Two small steppers in a serving robot each turn an aiming joint through a gear pair. This note covers the driving gear.

It meets a 95-tooth acetal gear, module 1, 20° pressure angle, at a centre distance of 57 mm. That gear is 8 wide, from 10 to 18 mm above the motor's face, and its tooth gaps already hold half of the 0.2 mm backlash we want.

The motor shaft is 5 mm with a flat 0.5 deep, usable from 10 to 22 mm above the same face. The stronger motor holds 0.26 N m; the faster one runs at about 170 rpm. The joint reverses with almost every ball, so there must be no play on the shaft. It runs dry, indoors, because grease would reach the balls. Quantity: 6,000 a year.

A centre distance of 57 mm at module 1 leaves 19 teeth, a ratio of 5:1. The gear runs dry against acetal, so I mould it in PA6, an unlike plastic. The tooth load is 0.26 / 0.0095 = 27 N. Over a face of 8 mm that bends a tooth with about 27 / (8 × 0.31) = 11 MPa, which is light for nylon.

The bore has the shaft's flat, which takes the torque. Over the 8 mm of the teeth it is 4.96 mm across, so it grips the shaft by 0.04 mm; in the hub it opens from 5 to 5.08 mm, to leave the mould. Three small ribs opposite the flat stand 0.08 mm in from the tight length and are crushed as the gear is pressed on, so there is still no play if the bore comes out a little wide. A hub 9.6 mm across adds 4 mm above the teeth, so the gear covers all 12 mm of usable flat.

A ring groove between hub and teeth, 5.5 mm deep, keeps the walls near 2 mm, so the teeth do not sink as they cool. Each tooth gap is 0.1 mm wide of nominal, the other half of the backlash.

The part in FreeCAD (millimetres):

```python
"""Pinion. Driven by the shaft's flat, and pressed on over three crush ribs. z = 0 is its toothed end, 10 mm above the motor's face."""

import math
import FreeCAD as App
import Part
from FreeCAD import Vector

PRESS = 0.2
GEAR_W = 8
MODULE = 1
PINION_TEETH = 19
BACKLASH = 0.2
PINION_HUB = 4
STEPPER_SHAFT = 5
Z = Vector(0, 0, 1)
SIDES = (1, -1)  # the two flanks of a tooth gap


def tan(degrees):
    return math.tan(math.radians(degrees))


def polar(radius, degrees):
    return Vector(radius * math.cos(math.radians(degrees)), radius * math.sin(math.radians(degrees)), 0)


def peg(at, way, d, length, draft=1):
    """A pin that is d across at its start and narrows by its draft."""
    return Part.makeCone(d / 2, d / 2 - length * tan(draft), length, at, way)


def d_bore(d, z=0):
    """A motor shaft's section, with a flat 0.5 deep toward +y."""
    y = d / 2 - 0.5
    x = math.sqrt((d / 2) ** 2 - y ** 2)
    left, right = Vector(-x, y, z), Vector(x, y, z)
    arc = Part.Arc(left, Vector(0, -d / 2, z), right).toShape()
    return Part.Wire([arc, Part.makeLine(right, left)])


def tooth_gap(teeth):
    """The gap between two involute teeth of 20 degrees, on +x."""
    pitch = MODULE * teeth / 2
    base, root, tip = pitch * math.cos(math.radians(20)), pitch - 1.25 * MODULE, pitch + 1.1 * MODULE
    involute = lambda r: math.tan(math.acos(base / r)) - math.acos(base / r)
    half = lambda r: math.degrees((math.pi * MODULE + BACKLASH) / (4 * pitch) + involute(max(r, base)) - involute(pitch))
    flanks = []
    for s in SIDES:
        flank = [Part.Arc(*[polar(r, s * half(r)) for r in (tip, pitch, max(root, base))]).toShape()]
        if root < base:
            flank.append(Part.makeLine(polar(base, s * half(base)), polar(root, s * half(root))))
        flanks.append(flank)
    upper, lower = flanks
    bottom = Part.makeLine(polar(root, half(root)), polar(root, -half(root)))
    top = Part.makePolygon([polar(tip, -half(tip)), Vector(tip + 1, 0, 0), polar(tip, half(tip))])
    return Part.Face(Part.Wire(upper + [bottom] + lower[::-1] + top.Edges))


# toothed part
gap = tooth_gap(PINION_TEETH).extrude(Z * GEAR_W)
gaps = [gap.rotated(Vector(), Z, -90 + i * 360 / PINION_TEETH) for i in range(PINION_TEETH)]

# bore with its crush ribs
rib = Part.makeCylinder(0.4, GEAR_W, Vector((STEPPER_SHAFT - PRESS + 0.8) / 2, 0, 0))
ribs = [rib.rotated(Vector(), Z, a) for a in (-30, -90, -150)]
bore = Part.Face(d_bore(STEPPER_SHAFT - 0.04)).extrude(Z * GEAR_W).cut(ribs)

# ring groove around the hub
floor = Vector(0, 0, 2.5)
groove = Part.makeCone(6.3, 6.4, GEAR_W - 2.5, floor).cut(Part.makeCone(4.9, 4.8, GEAR_W - 2.5, floor))

gear = Part.makeCylinder(MODULE * (PINION_TEETH / 2 + 1), GEAR_W).cut(gaps + [bore, groove])

# hub, with a bore that widens upward
hub_bore = Part.makeLoft([
    d_bore(STEPPER_SHAFT, GEAR_W),
    d_bore(STEPPER_SHAFT + 2 * PINION_HUB * tan(0.6), GEAR_W + PINION_HUB),
], True, True)
hub = peg(Vector(0, 0, GEAR_W), Z, 9.6, PINION_HUB).cut(hub_bore)

result = gear.fuse(hub).removeSplitter()
Part.show(result)
```
